- The hidden base of a stool's seat: everything above the mechanism is fixed to it.
- Datum: centre of its underside, x to the back.
- Below: a steel plate about 175 × 170 mm, waisted to y = ±67 at x = 0, held by M6 bolts at (75, ±75) and (−75, ±72).
- Above: a cushion on its own board, with 20 mm air holes at (0, ±78) and M6 nuts at radius 105, at 0, 90, 180 and 270°, screwed on from below.
- Back frame: four feet tapped M5 at (114, ±118) and (155.5, ±52), also screwed from below.
- A padded rim is glued round the edge, its outside at radius 189; leave it at least 10 mm of padding there.
- Covers are stapled to the underside, so no screw head may stand proud.
- The cushion must breathe through the board; the plate is clear of (0, ±78).
- Load: 1110 N, up to 150 mm off centre.
- 50,000 a year.

Staples, glue and screws all have to hold in one flat piece, which points to plywood, cut and drilled on a router.

I make it 12 mm thick. With the load 150 mm out and the plate's nearest edge at 67 mm, the board bends under 1110 × 83 = 92 Nm. Over a width of 325 mm that is about 12 MPa, low for plywood. The thickness also takes a 9 mm T-nut barrel, for which the four bolt holes are 7.5 mm.

The diameter is 352 mm. It leaves 9 mm of wood outside the frame's screw holes and 13 mm of padding outside the board.

The cushion and frame screws are countersunk from below, 13.6 mm and 11.4 mm across, so their heads sink flush under the covers. Two 20 mm holes at (0, ±78) let air in and out of the cushion when someone sits down.

CAD program (CadQuery, mm):

```python
"""Seat board."""

from math import cos, radians, sin
import cadquery as cq

BOLT_HOLE = 6.6
BOLT_PITCH, FRONT_BOLT_PITCH = 150, 144  # 4 x M6, closer in front so that the plate fits one way only
BOARD_D, BOARD_T, NUT_HOLE, VENT_D, VENT_Y = 352, 12, 7.5, 20, 78
PAD_SCREW_R = 105
PAD_SINK = 13.6
HOOP_FOOT_R = 164
HOOP_FOOT_ANGLE = 46
STAY_Y = 52
HOOP_HOLE = 5.5
HOOP_SINK = 11.4


def polar(r, angle):
    return (r * cos(radians(angle)), r * sin(radians(angle)))


BOLTS = [(end * BOLT_PITCH / 2, side * pitch / 2) for end, pitch in ((1, BOLT_PITCH), (-1, FRONT_BOLT_PITCH)) for side in (1, -1)]
PAD_SCREWS = [polar(PAD_SCREW_R, 90 * k) for k in range(4)]
VENTS = [(0, VENT_Y), (0, -VENT_Y)]  # through both boards, beside the plate's waist
STAY_X = (HOOP_FOOT_R ** 2 - STAY_Y ** 2) ** 0.5
HOOP_FEET = [polar(HOOP_FOOT_R, -HOOP_FOOT_ANGLE), (STAY_X, -STAY_Y), (STAY_X, STAY_Y), polar(HOOP_FOOT_R, HOOP_FOOT_ANGLE)]

result = (
    cq.Workplane("XY")
    .circle(BOARD_D / 2)
    .extrude(BOARD_T)
    .faces(">Z").workplane()
    .pushPoints(BOLTS)
    .hole(NUT_HOLE)
    .faces(">Z").workplane()
    .pushPoints(VENTS)
    .hole(VENT_D)
    # countersunk from below
    .faces("<Z").workplane()
    .pushPoints(PAD_SCREWS)
    .cskHole(BOLT_HOLE, PAD_SINK, 90)
    .faces("<Z").workplane()
    .pushPoints(HOOP_FEET)
    .cskHole(HOOP_HOLE, HOOP_SINK, 90)
)
```
